The hollow cast-iron base of an industrial robot has a service window in its side wall, through which a fitter reaches the cable harness, and we need the part that closes it. The window is 160 x 88 mm with 12 mm corners, centred on a milled flat of 210 x 134 mm with 11 mm corners, and the wall behind the flat is at least 12 mm thick. It carries no load but must keep out coolant mist and chips to IP54, and it is opened a few times in the robot's life; 400 are needed a year.

This is a lid on a flat face, so a flat plate does it. I cut it by laser from 3 mm DC01 sheet, then deburr and paint it; at this volume no press tool is needed.

At 200 x 124 mm with 8 mm corners it stays 5 mm inside the milled flat all round, so it never rides up on the rough casting. It overlaps the window by 20 mm at the ends and 18 mm above and below, which leaves a broad land for liquid gasket.

Four M6 screws sit near the corners, 180 x 106 mm apart, in 6.6 mm holes. They lie about midway across the land, so there is gasket on both sides of each hole. M6 x 12 screws reach 9 mm into the wall, so they end inside it.

The part in CadQuery (millimetres):

```python
"""Base hatch."""

import cadquery as cq

CLEARANCE = {3: 3.4, 4: 4.5, 5: 5.5, 6: 6.6, 8: 9, 10: 11, 12: 13.5, 16: 17.5, 20: 24}
SHEET = 3
HATCH = (200, 124)
HATCH_RADIUS = 8
HATCH_SCREWS = [(-90, -53), (-90, 53), (90, -53), (90, 53)]

sheet = (
    cq.Workplane("XY")
    .rect(*HATCH)
    .extrude(SHEET)
    .edges("|Z")
    .fillet(HATCH_RADIUS)
)

sheet = (
    sheet.faces(">Z")
    .workplane(origin=(0, 0, SHEET))
    .pushPoints(HATCH_SCREWS)
    .hole(CLEARANCE[6])
)

result = sheet
```
